Black "glass" for a toy car's cabin, which must hide the mechanism and also hinge the roof. 200,000 a year.

Axes: x from the centre plane, y rearward from mid-wheelbase, z up from the floor.

- Cabin: white shell, 1.4 mm thick, open at windscreen and side windows. Its outer centre line passes (y, z) (−26, 53.8), (−7, 62.7), (13, 66.8), (46, 64.9).
- Light bar above the roof: screws at x ±3.6, y 14.2, driven from below; lamps at x ±16.
- Hinge: 2 mm pin along x at (−38, 42). Room on it: x 6.5 to 15.65 on both sides.
- Spring: 3.2 mm in diameter, at x 8.8, y −43, standing on z 33. It gives 1.7 N at 7.4 mm length and must hold the roof down.
- Stop for 20 degrees of opening: top at z 38.1, x 10.7 to 12.1, y about −44.
- A post at y 32, 7 mm wide, supports the white shell directly.
- Four lamp wires need guiding at y −14.
- Hood ahead of the windscreen: its rear edge curves from y −33.8 on the centre plane to y −24.2 at x ±34. It needs a 0.6 mm gap, and folds away before the roof opens.

Nobody needs to see in, so opaque black ABS does for the glass, and it is tough enough for a hinge. One injection moulding lines the cabin with a 1.2 mm shell. Behind the side windows it lies under the white shell; at the windscreen it fills the opening to 0.1 mm below the surface and carries the wipers.

Two lugs a side reach down to the pin, with a 2.15 mm bore. A 4 mm tube continues from the outer lug to x 15.6, so the roof cannot wander sideways.

Ahead of the pin the lugs carry short tails, with their underside at z 40.4. The spring pushes one tail up, 5 mm ahead of the pin: 1.7 × 5 = 8.5 N mm holds the roof down. At 20 degrees the tail lands on the stop.

A flat pad takes the two light bar screws, which clamp bar, cabin and glazing together. The roof is cut away behind y 21 for the post. Two ribs 3 mm apart guide the wires. Slides draw the hinge bores and the throats of the lugs.

The model, in build123d:

```python
"""Glazing."""

import functools
import math
from build123d import *

WALL = 1.4
DRAFT = 1
SEAM = 0.6  # between closed panels
CABIN_ROWS = [
    (-38, 0, (39, 32), (38.6, 35), (38, 37.5), (37.2, 39.2), (36, 40.3), (20, 45), (0, 46.8)),
    (-26, 0, (39, 38), (38.2, 42.5), (37, 45.6), (35.6, 47.5), (33.8, 48.6), (19, 52.4), (0, 53.8)),
    (-16, 0, (38.9, 40), (37.4, 47), (35, 51.8), (33.1, 54.2), (30.8, 55.4), (17.5, 57.9), (0, 58.9)),
    (-7, 0, (38.9, 40), (36.8, 49), (33.6, 55.8), (31, 59), (28.2, 60.4), (16, 62), (0, 62.7)),
    (2, 0, (38.9, 40), (36.6, 50), (32.6, 57.8), (29.4, 62), (26, 63.7), (14.5, 64.9), (0, 65.4)),
    (13, 0, (38.9, 40), (36.6, 50.4), (32.5, 58.2), (28.9, 62.8), (24.8, 65.1), (14, 66.3), (0, 66.8)),
    (27, 0, (39.1, 40), (37, 50.6), (32.3, 58.2), (28.7, 62.5), (24.2, 65), (13.5, 66.2), (0, 66.7)),
    (46, 0, (39.1, 40), (36.4, 50.4), (30.6, 57.8), (27, 61), (22.8, 62.9), (13, 64.3), (0, 64.9)),
]
CABIN_CREASES = (4,)
COWL = [(44, -19.6), (34, -24.2), [(17, -31.6)], (0, -33.8)]  # rear edge of the hood
ROOF_SEAM = [(0, 41.6), (22, 41.6), (23.2, 36.2), (28.3, 30.6), (32, 27.6), (35.2, 26.9), (37.4, 28), (46, 28.4)]  # at ROOF_Z, leaning back by ROOF_LEAN
ROOF_Z, ROOF_LEAN = 64, 0.35
SCREEN = [(0, -40), (37, -40), (33.4, -25.4), [(29.6, -13)], (25.8, 2.4), [(13, -0.4)], (0, -1.3)]
GLAZING_HEM, SCREEN_Z = [(-40, 46.6), (-22, 46.6), (-15.5, 51.2), (-11, 50), (30, 53)], 48.7
BAR_Y = 14.2
BAR_SCREW_X = 3.6
BAR_LAMP_X = 16
CLEAR = 2.5
LOOSE = 2.15
LINK_T = 2
TIE_X = 13.4
FOLD_AT = (-38, 42)
NOSE_LUG_X, ROOF_LUG_X, ROOF_LUG_PITCH = TIE_X + LINK_T + 0.4, 6.8, 3.9
SPRING_AT, SPRING_Z = (8.8, -43), (33, 40.4)
TAIL_END = SPRING_AT[1] - 2
NECK_W = 12.1
CLIP_Y, CLIP_Z = -14, 55.4  # where the beacons' wires are fixed under the screen


def flat(axis, at):
    """The sketch plane across that axis: (y, z) for "x", (x, z) for "y" and (x, y) for "z"."""
    return {"x": Plane.YZ.offset(at), "y": Plane.XZ.offset(-at), "z": Plane.XY.offset(at)}[axis]


def outline(points, grow=0):
    """A face through corners (u, v), rounded corners (u, v, radius) and points [(u, v)] on an arc."""
    spots = [Vector(*(p[0] if isinstance(p, list) else p[:2])) for p in points]
    if sum(a.cross(b).Z for a, b in zip(spots, spots[1:] + spots)) < 0:
        points, spots = points[::-1], spots[::-1]
    runs = []
    for k, (p, at) in enumerate(zip(points, spots)):
        if len(p) == 3:
            a, b = (spots[k - 1] - at).normalized(), (spots[(k + 1) % len(spots)] - at).normalized()
            half = math.radians(a.get_angle(b)) / 2
            runs += [(at + a * p[2] / math.tan(half), False), (at + (a + b).normalized() * p[2] * (1 / math.sin(half) - 1), True), (at + b * p[2] / math.tan(half), False)]
        else:
            runs.append((at, isinstance(p, list)))
    edges = []
    for k, (at, on_arc) in enumerate(runs):
        after, arc_next = runs[(k + 1) % len(runs)]
        if on_arc:
            edges.append(Edge.make_three_point_arc(runs[k - 1][0], at, after))
        elif not arc_next:
            edges.append(Edge.make_line(at, after))
    wire = Wire(edges)
    return Face(wire.offset_2d(grow, kind=Kind.INTERSECTION) if grow else wire)


def prism(axis, points, start, end, draft=0, grow=0):
    """An outline extruded along an axis; with draft it narrows from start to end."""
    face = flat(axis, start) * outline(points, grow)
    way = Vector(*(end - start if a == axis else 0 for a in "xyz"))
    face = face if face.normal_at().dot(way) > 0 else -face
    return Solid.extrude_taper(face, way, draft) if draft else Solid.extrude(face, way)


def rod(axis, centre, d, start, end, draft=0):
    """A round boss or hole of diameter d at start; with draft it narrows toward end."""
    plane = Plane(flat(axis, start).from_local_coords(centre), z_dir=[end - start if a == axis else 0 for a in "xyz"])
    length = abs(end - start)
    return Solid.make_cone(d / 2, d / 2 - length * math.tan(math.radians(draft)), length, plane) if draft else Solid.make_cylinder(d / 2, length, plane)


def box(u0, u1, v0, v1, r=0):
    return [(u, v, r) if r else (u, v) for u, v in ((u0, v0), (u1, v0), (u1, v1), (u0, v1))]


def flipped(points):
    return [[(-p[0][0], p[0][1])] if isinstance(p, list) else (-p[0], *p[1:]) for p in points]


def whole(half):
    """A symmetric outline from its half at +x."""
    return half + flipped([p for p in half[::-1] if isinstance(p, list) or p[0]])


def pair(*solids):
    return [*solids, *(s.mirror(Plane.YZ) for s in solids)]


def spots(*points):
    return [(side * x, y) for x, y in points for side in (1, -1)]


def fin(points, x0, x1, parting):
    """An upright plate with an outline in side view, drafted up and down from the parting."""
    lean = 30 * math.tan(math.radians(DRAFT / 2 + 0.1))
    return prism("x", points, x0 - 1, x1 + 1) & prism("y", [(x0, parting), (x0 + lean, parting - 30), (x1 - lean, parting - 30), (x1, parting), (x1 - lean, parting + 30), (x0 + lean, parting + 30)], -120, 120)


def smooth(rows, step):
    """Rows at even steps of their first number, on curves that pass through the given ones and never overshoot them."""
    gaps = [b[0] - a[0] for a, b in zip(rows, rows[1:])]
    rates = [[(v - u) / h for u, v in zip(a, b)] for a, b, h in zip(rows, rows[1:], gaps)]
    slopes = [rates[0], *([2 * p * q / (p + q) if p * q > 0 else 0 for p, q in zip(a, b)] for a, b in zip(rates, rates[1:])), rates[-1]]
    out, count = [], round(sum(gaps) / step)
    for i in range(count + 1):
        s, k = i * sum(gaps) / count, 0
        while k < len(gaps) - 1 and s > gaps[k]:
            s, k = s - gaps[k], k + 1
        t, h = s / gaps[k], gaps[k]
        out.append([(1 + 2 * t) * (1 - t) ** 2 * a + t * (1 - t) ** 2 * h * p + t * t * (3 - 2 * t) * b + t * t * (t - 1) * h * q for a, b, p, q in zip(rows[k], rows[k + 1], slopes[k], slopes[k + 1])])
    return out


def skin(rows, creases, depth, kind, step=6.5):
    """The solid that lies `depth` under a skin. kind: "bow" runs round an end of the car and back along the other side, "arch" spans it, "side" is one flank."""
    if kind == "bow":
        rows = rows + [(r[0], 2 * rows[-1][1] - r[1], *r[2:]) for r in rows[-2::-1]]
    if kind == "arch":
        last = 2 * (len(rows[0]) - 3)
        rows = [(*r, *((-x, z) for x, z in r[-2:1:-1])) for r in rows]
        creases = (*creases, *(last - c for c in creases[::-1]))
    run, table = 0, []
    for before, r in zip([rows[0], *rows], rows):
        run += abs(r[0] - before[0]) + 35 * math.radians(abs(r[1] - before[1]))
        table.append([run, r[0], r[1], *(v for p in r[2:] for v in p)])
    ends = [0, *creases, len(rows[0]) - 3]
    counts = [1 if b - a == 1 else b - a + 2 for a, b in zip(ends, ends[1:])]
    marks = [sum(counts[:k]) for k in range(len(counts) + 1)]
    planes, net = [], []
    for r in smooth(table, step):
        out = Vector(math.cos(math.radians(r[2])), math.sin(math.radians(r[2])))
        planes.append(Plane((0, r[1], 0), x_dir=out, z_dir=out.cross(Vector(0, 0, 1))))
        given = [planes[-1].from_local_coords(p) for p in zip(r[3::2], r[4::2])]
        curves = [Edge.make_spline(given[a:b + 1]) for a, b in zip(ends, ends[1:])]
        net.append([given[0], *(curve @ ((k + 1) / n) for curve, n in zip(curves, counts) for k in range(n))])
    wires = []
    for i, (plane, points) in enumerate(zip(planes, net)):
        sunk = []
        for j, p in enumerate(points):
            way = (points[min(j + 1, len(points) - 1)] - points[max(j - 1, 0)]).normalized()
            inward = plane.z_dir.cross(way)
            normal = way.cross(net[min(i + 1, len(net) - 1)][j] - net[max(i - 1, 0)][j]).normalized()
            sunk.append(p + inward * depth / max(abs(normal.dot(inward)), 0.7))
        first, last = (plane.to_local_coords(p) for p in (sunk[0], sunk[-1]))
        low = min(first.Y, last.Y) - 4 - depth
        corners = [(last.X, low), (first.X, low)] if kind == "arch" else [(last.X - 1 - depth / 4, last.Y), (last.X - 1 - depth / 4, low), (first.X, low)]
        corners = [sunk[-1], *(plane.from_local_coords(c) for c in corners), sunk[0]]
        edges = [Edge.make_spline(sunk[a:b + 1], parameters=list(range(b - a + 1))) if b - a > 1 else Edge.make_line(sunk[a], sunk[b]) for a, b in zip(marks, marks[1:])]
        wires.append(Wire(edges + [Edge.make_line(a, b) for a, b in zip(corners, corners[1:])]))
    return Solid.make_loft(wires)


@functools.cache
def cabin_skin(depth):
    return skin(CABIN_ROWS, CABIN_CREASES, depth, "arch")


def ahead_of_cowl(grow=0):
    return prism("z", whole([(0, -120), (44, -120), *COWL]), -9, 80, grow=grow)


def ahead_of_roof_seam(grow=0):
    drop = Vector(0, ROOF_LEAN, 1) * ROOF_Z
    face = Pos(Vector(0, 0, ROOF_Z) - drop) * outline(whole([*ROOF_SEAM, (46, -70), (0, -70)]), grow)
    return Solid.extrude(face, drop * 1.2)


LENS_GAP = WALL + 0.08
LENS_T = 1.2


def roof_holes():
    return [*(rod("z", at, CLEAR, 60, 70) for at in spots((BAR_SCREW_X, BAR_Y))), *(rod("z", at, 4.4, 60, 70) for at in spots((BAR_LAMP_X, BAR_Y)))]


with BuildPart() as glazing:
    add(cabin_skin(LENS_GAP))
    add(prism("x", [*GLAZING_HEM, (30, 70), (-40, 70)], -50, 50), mode=Mode.INTERSECT)
    add(cabin_skin(0.1) & prism("z", whole(SCREEN), 46.6, 70, grow=-0.15))
    wipers = [[(-27, -27), (-3, -31.6), (-3, -30.6), (-27, -26.2)], [(4, -31), (29, -26.4), (29, -25.6), (4, -30)]]
    add([cabin_skin(-0.5) & prism("z", blade, 47, 60) for blade in wipers])
    arms = [[(-13, -30.6), (-4, -32.2), (-4, -29.6), (-13, -28.2)], box(-2, 2.6, -32.2, -30), [(5, -31.6), (15, -29.8), (15, -27.4), (5, -29)]]
    add([cabin_skin(-0.8) & prism("z", arm, 47, 60) for arm in arms])
    add(ahead_of_roof_seam(-SEAM), mode=Mode.INTERSECT)
    add([ahead_of_cowl(SEAM), prism("z", box(-14.2, 14.2, -40, -20), 40, SCREEN_Z), prism("z", box(-21, 21, 21, 50, 3), 55, 70)], mode=Mode.SUBTRACT)
    add(cabin_skin(LENS_GAP + LENS_T), mode=Mode.SUBTRACT)
    # Hinge lugs, the tails that take the roof spring and land on the stop, a clip for the wires and the flat under the screw heads
    y, z = FOLD_AT
    lug = fin([(y - 2.6, z - 2.6, 1), (y + 11.6, z - 2.6, 3), (y + 21, 56), (y + 6.2, 56), (y + 6, SCREEN_Z), (y + 8.6, SCREEN_Z - 0.1), (y + 8.6, z + 2.15, 1), (y - 2.6, z + 2.1, 2)], ROOF_LUG_X - 0.15, ROOF_LUG_X + 2.3, 56)
    lugs = [lug, lug.moved(Pos(X=ROOF_LUG_PITCH))]
    add([s & cabin_skin(LENS_GAP + 0.5) for s in pair(*lugs)])
    add(pair(*(s & prism("z", box(0, 20, -50, y + 4), 30, 50) for s in lugs), rod("x", FOLD_AT, 4, ROOF_LUG_X + ROOF_LUG_PITCH + 1, NOSE_LUG_X - 0.2)))
    add([*pair(prism("z", box(ROOF_LUG_X + 0.4, NECK_W, TAIL_END, y - 1.6), SPRING_Z[1], z + 1.4)), rod("z", SPRING_AT, 2, z, SPRING_Z[1] - 1.6)])
    add([prism("z", box(x - 0.6, x + 0.6, CLIP_Y - 2, CLIP_Y + 2), 62, CLIP_Z - 1.2, 0.6) & cabin_skin(LENS_GAP + 0.5) for x in (-2.1, 2.1)])
    add(prism("z", box(-6.4, 6.4, BAR_Y - 3, BAR_Y + 3, 2), 63.6, 64.8))
    add([rod("x", FOLD_AT, LOOSE, -20, 20), *roof_holes()], mode=Mode.SUBTRACT)

result = glazing.part
```
